Car and charger signal to each other at 12 V through small contacts in the charging socket, each taking a 3 mm plug pin; when the plug is pulled they must part before the live contacts, which begin 6.9 mm behind the front of their tubes. From that front, the pilot's tube has a stop at 12 mm, a bore that widens from 4.9 mm there to 5.2 mm at 28 mm, and a back face at 30.5 mm, followed by a seat 6.8 mm across that ends at 45 mm on a plate 2.5 mm thick, with a 3.7 mm hole for the way out to a 0.5 mm² wire. Plan for 6,000 a year, in a socket that rain enters, at -25 to +40 °C.

Parting first is a matter of length. The mouth lies 12.4 mm behind the tube's front, 5.5 mm deeper than the live ones, so the charger can switch off before they part.

That leaves only 10.1 mm for the slits that make the four fingers. The pin spreads the 2.8 mm grip by 0.1 mm a side, which bends each root to about 3 x 110,000 x 0.1 x 0.49 / 8.6² = 220 MPa. Phosphor bronze keeps its spring at that, and needs no ring round the fingers. I turn the sleeve from bar, slit it and silver it, as a small signal needs a clean surface.

A 3.6 mm groove holds an O-ring of 1 mm cord, squeezed to 0.8 mm in the bore, and the solid core behind the pin's hole stops water inside. The 6.5 mm collar is trapped with 0.2 mm of play. A 3.2 mm tail passes the plate and stands out 6.5 mm, with a 2 mm bucket where the wire is soldered within reach.

CAD program (build123d, mm):

```python
"""Pilot contact, with its mouth toward +z. The tube's front lies at z = -2."""

from build123d import *

DRILL_POINT = 0.3  # its length in diameters, at 118 degrees
WELL_DEPTH = 35.5
TUBE_DROP = 8
POWER_PIN_D = 6
PILOT_PIN_D = 3
LIP = {"PE": 2.5, "L1": 6.5, "N": 6.5, "CP": 12, "PP": 12}  # before each sleeve: earth makes first, the pilot last
GRUB_ANGLE = {"PE": 245, "L1": 180, "N": 0}
SOCKET_WALL, RIM_Z = 3, 6
FLOOR_Z = RIM_Z - WELL_DEPTH
BACK_Z = FLOOR_Z - SOCKET_WALL
TUBE_Z = RIM_Z - TUBE_DROP
RETAINER_Z = -47
TERMINAL_D = {6: 11, 3: 6.5}
LAND_D = {6: 9.8, 3: 5}
FINGER_D = {6: 8, 3: 4.4}
GRIP_D, GRIP_L, RELIEF_D = {6: 5.8, 3: 2.8}, {6: 2.8, 3: 1.5}, {6: 6.2, 3: 3.1}  # the pin spreads the fingers' tips
WIRE_BORE, WIRE_DEPTH, WIRE_LEAD_IN = {6: 5, 3: 2}, {6: 12, 3: 5}, {6: 0.4, 3: 0.2}
TAIL_D, TAIL_L = 3.2, 9  # a pilot's solder bucket stands out behind the retainer
O_GROOVE = {6: (7.6, 2), 3: (3.6, 1.4)}
SLIT_W, SLIT_Z, PIN_FLOOR_Z, O_RING_Z, GRUB_Z, CONTACT_PLAY = 0.6, -24.5, -25, -30, -41, 0.2
SNAP_WIRE, SNAP_BACK = 0.8, 2  # a DIN 7993 ring backs the fingers of the large contacts
UP = (Align.CENTER, Align.CENTER, Align.MIN)
DOWN = (Align.CENTER, Align.CENTER, Align.MAX)


def span(x0, x1, y0, y1):
    with BuildSketch() as field:
        with Locations(((x0 + x1) / 2, (y0 + y1) / 2)):
            Rectangle(abs(x1 - x0), abs(y1 - y0))
    return field.sketch


def pin_of(name):
    return POWER_PIN_D if name in ("PE", "N", "L1", "L2", "L3") else PILOT_PIN_D


def mouth_z(name):
    """Where a contact's fingers end."""
    return TUBE_Z - LIP[name] - 2 * CONTACT_PLAY


def wire_z(name):
    """Where its wire enters."""
    return RETAINER_Z if name in GRUB_ANGLE else RETAINER_Z - TAIL_L


def sleeve_outside(name):
    """A contact's outline as (radius, z), from its mouth to its wire end."""
    pin, mouth, shoulder = pin_of(name), mouth_z(name), BACK_Z - CONTACT_PLAY
    finger, land, terminal = FINGER_D[pin] / 2, LAND_D[pin] / 2, TERMINAL_D[pin] / 2
    tail = [] if name in GRUB_ANGLE else [(TAIL_D / 2, RETAINER_Z), (TAIL_D / 2, wire_z(name) + 0.1), (TAIL_D / 2 - 0.1, wire_z(name))]
    return [(finger - 0.2, mouth), (finger, mouth - 0.2), (finger, PIN_FLOOR_Z), (land, PIN_FLOOR_Z - 2), (land, shoulder),
            (terminal, shoulder), (terminal, RETAINER_Z + 0.3), (terminal - 0.3, RETAINER_Z), *tail]


def sleeve_inside(name):
    """Its bore, from the mouth inward: a lead-in, the band that grips the pin, and a relief."""
    pin, mouth = pin_of(name), mouth_z(name)
    grip, relief, band = GRIP_D[pin] / 2, RELIEF_D[pin] / 2, mouth - GRIP_L[pin]
    return [(pin / 2 + 0.25, mouth), (grip, mouth - 0.8), (grip, band), (relief, band - 1), (relief, PIN_FLOOR_Z), (grip, PIN_FLOOR_Z)]


name = "CP"

pin, mouth, end = pin_of(name), mouth_z(name), wire_z(name)
(groove, groove_w), wire, wire_floor = O_GROOVE[pin], WIRE_BORE[pin], end + WIRE_DEPTH[pin]
with BuildPart() as contact:
    with BuildSketch(Plane.XZ):
        Polygon(*sleeve_inside(name), (0, PIN_FLOOR_Z - DRILL_POINT * GRIP_D[pin]), (0, wire_floor + DRILL_POINT * wire), (wire / 2, wire_floor), (wire / 2, end + WIRE_LEAD_IN[pin]),
                (wire / 2 + WIRE_LEAD_IN[pin], end), *reversed(sleeve_outside(name)), align=None)
        add(span(groove / 2, LAND_D[pin], O_RING_Z - groove_w / 2, O_RING_Z + groove_w / 2), mode=Mode.SUBTRACT)
        if name in GRUB_ANGLE:
            with Locations((FINGER_D[pin] / 2 + 0.1, mouth - SNAP_BACK)):
                Circle(SNAP_WIRE / 2 + 0.1, mode=Mode.SUBTRACT)
    revolve(axis=Axis.Z)
    with Locations(*[Location((0, 0, mouth), (0, 0, turn)) for turn in (0, 90)]):
        Box(TERMINAL_D[pin], SLIT_W, mouth - SLIT_Z, align=DOWN, mode=Mode.SUBTRACT)
    if name in GRUB_ANGLE:
        with Locations(Location((0, 0, GRUB_Z), (0, 90, 0))):
            Cylinder(2, TERMINAL_D[pin], align=UP, mode=Mode.SUBTRACT)  # tapped M4

result = contact.part
```
